A guide roller overhangs from the side of an aluminium slot profile on an M8 screw, and something must hold it off and carry the clamping force. With the profile's face as zero, the roller's end face is at 15 mm. The inner ring of its bearing is at 18 mm, 12.5 mm across, at the bottom of a 21.8 mm recess. The profile's slot is 8.2 mm wide and level. The roller's middle is at 45 mm and carries 250 N vertically. Outdoor service, 400 pieces a year.

The piece is a stepped sleeve, 18 mm long, turned from hexagon bar in 303 stainless, which needs no coating outdoors.

The foot must bridge the slot. The roller's load tips the stack with 250 x 45 = 11.3 N m. A hexagon of 19 mm across flats bears on about 5 mm of profile above and below the slot. With 9.5 mm of lever, about 1.2 kN of clamping keeps it seated, an easy load for M8. A plain 12 mm sleeve would have under 2 mm of bearing each side. The flats also take a spanner.

The last 5 mm is a 12 mm nose. It enters the recess and touches only the inner ring. The hexagon stops at 13 mm, 2 mm short of the turning roller. The bore is 8.2 mm, an easy fit on the screw.

The part in FreeCAD (millimetres):

```python
"""Roller spacer."""

import math

import FreeCAD as App
import Part
from FreeCAD import Vector

GAUGE = 410
FRAME_W = 500
FRAME_IN = FRAME_W / 2
ROLLER_L = 60
ROLLER_RECESS = 3
SLEEVE_D, SPACER_AF, SPACER_NOSE = 12, 19, 5
SLEEVE_BORE = 8.2
ROLLER_SPACER_L = FRAME_IN - GAUGE / 2 - ROLLER_L / 2 + ROLLER_RECESS


def hexagon(across_flats):
    radius = across_flats / 2 / math.cos(math.radians(30))
    points = [
        Vector(radius * math.cos(math.radians(60 * i)), radius * math.sin(math.radians(60 * i)), 0)
        for i in range(6)
    ]
    return Part.Face(Part.makePolygon(points + points[:1]))


spacer = hexagon(SPACER_AF).extrude(Vector(0, 0, ROLLER_SPACER_L - SPACER_NOSE))
spacer = spacer.fuse(Part.makeCylinder(SLEEVE_D / 2, ROLLER_SPACER_L))
spacer = spacer.cut(Part.makeCylinder(SLEEVE_BORE / 2, ROLLER_SPACER_L))

result = spacer.removeSplitter()
Part.show(result)
```
